- Carries the rotating bell of a small outrunner motor in its fixed base, at 25,000 rpm. Four per aircraft, 8,000 a year.
- Datum: underside of the base, z up along the axis.
- Two ball bearings, 3 x 7 x 3 mm, at z = 0 to 3 and 7.8 to 10.8. Their inner rings are 4.3 mm across outside, and the shaft must slide through them by hand.
- The bell's roof starts at z = 16. It has a blind bore of 2.975 mm up to z = 21.4, for a permanent joint.
- Under the lower bearing come a 0.3 mm shim and an E-clip DIN 6799 2.3, 0.6 mm thick.
- Below the base there is 5 mm of room.
- The propeller lifts the bell with 10 N; a crash can push it down with 200 N. Motor torque doesn't pass through the shaft.
- End play about 0.1 mm. Dust and damp grass.

Two fits on one ground diameter settle the shaft. At 2.99 mm it slides through the 3 mm bearings with 0.01 mm of play, and presses into the bell's bore with 0.015 mm of interference.

Stainless 420 hardens and resists damp. The shaft is turned soft, then hardened and ground.

A 4.2 mm collar fills the space from the upper bearing at z = 10.8 to the roof at 16. It stops the pressing-in, sets the bell's height and passes a 200 N crash to the bearing at about 30 MPa. It stays inside the 4.3 mm inner ring, so it never rubs on the bearing's fixed parts.

The clip's groove starts at z = -0.3, just under the shim, and is 0.7 mm wide for a 0.6 mm clip. That gives the 0.1 mm of end play, so collar and groove are cut in one chucking. The groove's 2.3 mm core carries the lift at 10 / 4.15 = 2.4 MPa. Chamfers of 0.3 mm at both ends ease assembly.

The model, in OpenSCAD:

```openscad
// Motor shaft. Pressed into the cap up to its collar. The collar's lower face and the clip's groove set the end play.

$fn = 96;

BOSS_TOP = 10.8;
CAP_TOP = 17;
CAP_ROOF_T = 1;
ROOF_Z = CAP_TOP - CAP_ROOF_T;
SHAFT_D = 2.99;  // it slides through the bearings; the collar lies between the upper one and the cap's roof
SHAFT_ENDS = [-2, 21];
COLLAR_D = 4.2;
SHIM_T = 0.3;
CLIP_GROOVE_D = 2.3;
CLIP_GROOVE_W = 0.7;

low = SHAFT_ENDS[0];
high = SHAFT_ENDS[1];
r = SHAFT_D / 2;
collar_r = COLLAR_D / 2;
groove_r = CLIP_GROOVE_D / 2;
groove_z = -SHIM_T - CLIP_GROOVE_W;

rotate_extrude()
    polygon([
        [0, low], [r - 0.3, low], [r, low + 0.3],
        [r, groove_z], [groove_r, groove_z], [groove_r, -SHIM_T], [r, -SHIM_T],
        [r, BOSS_TOP], [collar_r, BOSS_TOP], [collar_r, ROOF_Z], [r, ROOF_Z],
        [r, high - 0.3], [r - 0.3, high], [0, high]
    ]);
```
